A small gear motor raises a drone's leg through an M4 lead screw. Your part joins the two and keeps thrust off the gears.

Datum: the face of a bronze plate in front of the motor, with a 4.2 mm hole and two 3.2 mm screw pockets, 4.5 mm to either side of the axis. The motor's 3 mm D shaft, its flat 1 mm from the axis, stands 5 mm out of the plate. The part turns in a bore 14.5 mm wide and 17.2 deep. At the far end of that bore lies a needle thrust bearing, 14 mm across and 4 thick, which the lead screw passes through. End play should be about 0.2 mm.

The torque is 0.025 N m. Landing pushes the lead screw toward the plate with 4.4 kN; lifting pulls it the other way with up to 100 N. It must not rust. 200 a year.

The bearing takes 4 mm of the 17.2, and 0.2 mm is play, so the part is 13 mm long and works as a thrust collar between plate and bearing.

Landing decides the diameter. At 10 mm, with 0.3 mm chamfers, the end face bears on about 47 mm² of bronze around the plate's hole and screw pockets: 4.4 kN makes 94 MPa, and only while the part stands still. It also turns freely in the 14.5 mm bore, since neither set screw stands out of the surface.

I turn it from 303 stainless, which cuts well and doesn't rust. One end has a 3.1 mm bore for the motor's shaft, the other an M4 thread 6.7 mm deep for the lead screw. Two M3 holes take set screws: the one 3 mm from the plate's end presses on the shaft's flat, the one at 10 mm keeps the lead screw from unwinding.

CAD program (FreeCAD, mm):

```python
"""Coupling. Joins the motor's D shaft to the lead screw, and is its thrust collar."""

import FreeCAD as App
import Part
from FreeCAD import Vector

PITCH = {1.6: 0.35, 3: 0.5, 4: 0.7, 5: 0.8}
BREAK = 0.3
COUPLING_D = 10
COUPLING_L = 13
COUPLING_THREAD = 6.7
SET_SCREW_AT = (3, 10)
COUPLING_BORE = 3.1


def drill(shape, at, along, d, depth):
    return shape.cut(Part.makeCylinder(d / 2, depth, Vector(*at), Vector(*along)))


def tap_blind(shape, at, along, m, depth):
    """A thread with its core hole three pitches deeper."""
    shape = drill(shape, at, along, m, depth)
    return drill(shape, at, along, m - PITCH[m], depth + 3 * PITCH[m])


coupling = Part.makeCylinder(COUPLING_D / 2, COUPLING_L)
rims = [e for e in coupling.Edges if isinstance(e.Curve, Part.Circle)]
coupling = coupling.makeChamfer(BREAK, rims)
coupling = drill(coupling, (0, 0, -1), (0, 0, 1), COUPLING_BORE, COUPLING_L + 2)
coupling = tap_blind(coupling, (0, 0, COUPLING_L), (0, 0, -1), 4, COUPLING_THREAD)
for z in SET_SCREW_AT:
    coupling = drill(coupling, (0, 0, z), (0, 1, 0), 3, COUPLING_D)

result = coupling.removeSplitter()
Part.show(result)
```
